A track trolley's frame has two aluminium box sections, 95 mm wide, 35 high and 4 thick in the wall, whose sawn ends stay open; each end needs a closure that keeps spray out and leaves no sharp edge for the crew's hands and legs when they carry the frame. The closure may stand up to 16 mm ahead of the tube's end and 1 mm above its top, where a cover's edge begins, and must stay within the tube's width, since a side beam lies flat against the tube and runs on past its end. It carries no load but knocks, lives in damp, dusty tunnels, and 80 are needed a year.

The part only has to shut a hole and survive knocks, and 80 a year don't pay for a mould. I print it in PA12 powder and paint it.

A plug 86.6 × 26.6 mm goes 8 mm into the tube's 87 × 27 bore. The 0.2 mm all round leaves room for a bed of sealant, which holds and seals it, and a 0.4 mm chamfer starts it.

Outside, the nose stands 15 mm proud, inside the 16 allowed. Its top edge is rounded at 12 mm, where hands and shins meet it, and its lower edge at 3. It is 94.6 wide, so it never stands out past the tube against the beam, and 35 high like the tube, 1 mm under the cover's edge.

The plug is hollowed to 2.5 mm walls, and the hollow runs on into the nose, leaving a 6 mm face. That saves powder and avoids a thick lump that would warp.

The model, in OpenSCAD:

```openscad
// Sill cap. The sill's rounded nose, bedded in sealant; y is up.

$fn = 96;

BEAM_X = [567, 687];
FRAME_Z = [111, 146];
FRAME_WALL = 4;
SILL_X = [472, BEAM_X[0]];
SILL_CAP_T = 15;
TUBE = FRAME_Z[1] - FRAME_Z[0];

half = (SILL_X[1] - SILL_X[0]) / 2 - 0.2;
bore = [for (size = [SILL_X[1] - SILL_X[0], TUBE]) size / 2 - FRAME_WALL - 0.2];

BACK_R = 3;
FRONT_R = 12;
END_R = 2;
PLUG_H = 8;
PLUG_R = 0.5;
PLUG_CHAMFER = 0.4;
POCKET_R = 2;
POCKET_WALL = 2.5;
eps = 0.01;

// A round bar along x, its end edges rounded by END_R.
module bar(r) {
    rotate([0, 90, 0])
        rotate_extrude()
            intersection() {
                offset(r = END_R)
                    offset(delta = -END_R)
                        square([2 * r, 2 * half], center = true);
                translate([0, -half - 1])
                    square([r + 1, 2 * half + 2]);
            }
}

module nose() {
    intersection() {
        hull()
            for (side = [[-1, BACK_R], [1, FRONT_R]])
                for (z = [0, SILL_CAP_T - side[1]])
                    translate([0, side[0] * (TUBE / 2 - side[1]), z])
                        bar(side[1]);
        translate([-half - 1, -TUBE / 2 - 1, 0])
            cube([2 * half + 2, TUBE + 2, SILL_CAP_T + 1]);
    }
}

module plug() {
    hull()
        for (x = [-1, 1], y = [-1, 1])
            translate([x * (bore[0] - PLUG_R), y * (bore[1] - PLUG_R), -PLUG_H]) {
                cylinder(r1 = PLUG_R - PLUG_CHAMFER, r2 = PLUG_R, h = PLUG_CHAMFER);
                translate([0, 0, PLUG_CHAMFER])
                    cylinder(r = PLUG_R, h = PLUG_H - PLUG_CHAMFER + eps);
            }
}

module pocket() {
    translate([0, 0, -PLUG_H - eps])
        linear_extrude(PLUG_H + SILL_CAP_T - 6 + eps)
            hull()
                for (x = [-1, 1], y = [-1, 1])
                    translate([x * (bore[0] - POCKET_WALL - POCKET_R),
                               y * (bore[1] - POCKET_WALL - POCKET_R)])
                        circle(POCKET_R);
}

difference() {
    union() {
        nose();
        plug();
    }
    pocket();
}
```
